Our drone's battery has a release button on each side, and water must not get in round it. Please design the flexible cap over the button.

The case's side is flat there, with an opening 16.4 mm high for the latch. The opening has sharp corners, and is 11.1 mm long at its top and bottom and 12.0 mm at mid-height. From the centre of that opening, the button's end measures 6.8 × 11.4 mm, less a chamfer of 0.5 mm round its edge, and stands 6 mm out from the case. It moves in by 2.3 mm and a spring returns it. A wider step of the latch, 10.7 × 15.7 mm, stands 1.5 mm out and moves with it.

A gloved thumb presses the cap. It should add little force, last for years of battery changes, and stay tight in rain, dust and sun. Two to a battery: 40,000 a year.

The cap has to move 2.3 mm easily while its edge stays put, so it has three zones: a stiff rim, a sloping web and a pad over the button.

The rim is 14 × 19 mm outside with 1 mm walls, so its room of 12 × 17 mm clears the latch's step by 0.65 mm all round, and is just as long as the opening at mid-height. It rises 4.8 mm, and its foot is bonded to the case.

The rim's corners are tight, with a radius of 2 mm outside and 1 mm inside, because those of the opening are sharp. With 4 and 3 mm, the opening's corners would reach 0.7 mm past those of the room and leave only 0.3 mm of the 1 mm foot on the case, too narrow a seal. As it is, they stay 0.1 mm inside the room, and the foot of a centred cap lies on the case over its full width.

From there the web slopes in to a flat pad, 7 mm above the case outside and 6 mm inside, which just meets the button. The web is 4.4 mm long over a span of 3.8 mm. Pressed by 2.3 mm, the pad comes level with the rim, and the web folds instead of stretching. That keeps the force low, though it still has to be tested.

EPDM of about 40 Shore A stands up to sun and rain. Pressed in a mould, the cap pulls off its core without slides.

CAD program (FreeCAD, mm):

```python
"""Latch boot."""

import math

import FreeCAD as App
import Part
from FreeCAD import Vector

BOOT_SIZE, BOOT_WALL = (14, 19, 7), 1
BOOT_RIM, BUTTON = 4.8, (6.4, 11.4)  # a sloping web between rim and button folds as it is pressed


def oblong(w, h, z, corner, grow=0):
    """A centred rectangular wire with round corners at height z."""
    x, y, r = w / 2 + grow, h / 2 + grow, corner + grow
    k = r * (1 - math.sqrt(0.5))  # from the sharp corner to the middle of the arc, along each axis
    curves = [
        Part.LineSegment(Vector(r - x, -y, z), Vector(x - r, -y, z)),
        Part.Arc(Vector(x - r, -y, z), Vector(x - k, k - y, z), Vector(x, r - y, z)),
        Part.LineSegment(Vector(x, r - y, z), Vector(x, y - r, z)),
        Part.Arc(Vector(x, y - r, z), Vector(x - k, y - k, z), Vector(x - r, y, z)),
        Part.LineSegment(Vector(x - r, y, z), Vector(r - x, y, z)),
        Part.Arc(Vector(r - x, y, z), Vector(k - x, y - k, z), Vector(-x, y - r, z)),
        Part.LineSegment(Vector(-x, y - r, z), Vector(-x, r - y, z)),
        Part.Arc(Vector(-x, r - y, z), Vector(k - x, k - y, z), Vector(r - x, -y, z)),
    ]
    return Part.Wire([curve.toShape() for curve in curves])


def boot_form(share=0):
    """The boot's outside (0) or its room (1): a stiff rim, a sloping web and the pad over the button."""
    (w, h, top), wall = BOOT_SIZE, share * BOOT_WALL
    slope = (top - BOOT_RIM) / ((w - BUTTON[0]) / 2)
    # The foot's corners are tight, so that it clears the sharp corners of the case's opening
    foot = oblong(w, h, -wall, 2, -wall)
    rim = oblong(w, h, BOOT_RIM + wall * (slope - 1), 2, -wall)
    crown = oblong(BUTTON[0], BUTTON[1], top - wall, 1.8)
    return Part.makeLoft([foot, rim, crown], True, True)


boot = boot_form().cut(boot_form(1))

result = boot
Part.show(result)
```
